A drone motor's rotating bell needs a shaft that runs in two bearings and centres the propeller. Datum: underside of the lower bearing, z = 0.

1. Bearings with 10 mm bore sit at z = 0 to 6 and 17 to 23, with a loose spacer between their inner rings.
2. The bell's hub rests on the upper inner ring. Its bore is 10.5 mm from z = 23 to 30, then 13 mm up to its top face at 31.5.
3. The propeller, with a 6 H7 bore, lies from z = 31.5 to 37.5. A plate with a 6 mm hole covers it up to 39.5.
4. An M4 x 8 screw with a washer 12 mm wide and 1 mm thick closes the stack from below.
5. The propeller pulls the bell upward with 80 N at 5,500 rpm. It is screwed to the bell, so the drive torque doesn't pass through the shaft.
6. Damp air with pesticide.
7. We need 900 a year.

The shaft locates and holds down; it doesn't drive. That allows a stepped pin turned in one piece from stainless 303, with no key or flat.

It goes in from above. A 12.8 mm head rests in the bell's recess and stays 0.2 mm below the propeller's seat. The upward pull acts under this head, on about 40 mm², so 80 N gives only 2 MPa. Below the head, a 10.54 mm length is pressed into the bell by 0.04 mm. The 10 mm bearing length passes the bell's bore without touching.

The lower end stops at z = 0.3, just inside the bearing. The screw and washer therefore clamp the inner rings, the spacer and the bell as one stack, and don't bottom on the shaft. The M4 thread is 8.5 mm deep.

On top, a 5.96 mm pilot centres the propeller and ends flush with the cover plate.

The part in FreeCAD (millimetres):

```python
"""Rotor shaft."""

import FreeCAD as App
import Part
from FreeCAD import Vector

UP = Vector(0, 0, 1)
PITCH = {2.5: 0.45, 3: 0.5, 4: 0.7, 5: 0.8}
BLIND_THREAD, BLIND_DRILL = 8, 10.5
BEARING = (10, 22, 6)  # 6900
TOWER_H = 23
SEAT_Z = 31.5
BELL_BORE = 10.5
PRESS = 0.04
SHAFT_THREAD, SHAFT_DRILL = 8.5, 11.5
SHAFT_HEAD = (13, 30)
HUB_T = 6
PILOT_D = 6
PROP_PLATE_T = 2


def drill(shape, spots, way, d, depth):
    return shape.cut([Part.makeCylinder(d / 2, depth, Vector(*spot), way) for spot in spots])


def tap(shape, spots, way, d, depth=BLIND_THREAD, drilled=BLIND_DRILL):
    shape = drill(shape, spots, way, d, depth)
    return drill(shape, spots, way, d - PITCH[d], drilled)


def spin(profile):
    """Revolves (radius, z) corners about z."""
    points = [Vector(r, 0, z) for r, z in profile]
    section = Part.Face(Part.makePolygon(points + points[:1]))
    return section.revolve(Vector(0, 0, 0), UP, 360)


def shaft_profile(lift):
    seat, fit, top = BEARING[0] / 2, (BELL_BORE + PRESS) / 2, SEAT_Z + lift + HUB_T + PROP_PLATE_T
    pilot, head = PILOT_D / 2 - 0.02, SHAFT_HEAD[0] / 2 - 0.1
    return [(0, 0.3), (seat - 0.5, 0.3), (seat, 0.8), (seat, TOWER_H + 0.3), (fit, TOWER_H + 1), (fit, SHAFT_HEAD[1]), (head, SHAFT_HEAD[1]), (head, SEAT_Z - 0.2), (pilot, SEAT_Z - 0.2),
            (pilot, top - 0.5), (pilot - 0.5, top), (0, top)]


lift = 0

piece = spin(shaft_profile(lift))
piece = tap(piece, [(0, 0, 0.3)], UP, 4, SHAFT_THREAD, SHAFT_DRILL)

result = piece.removeSplitter()
Part.show(result)
```
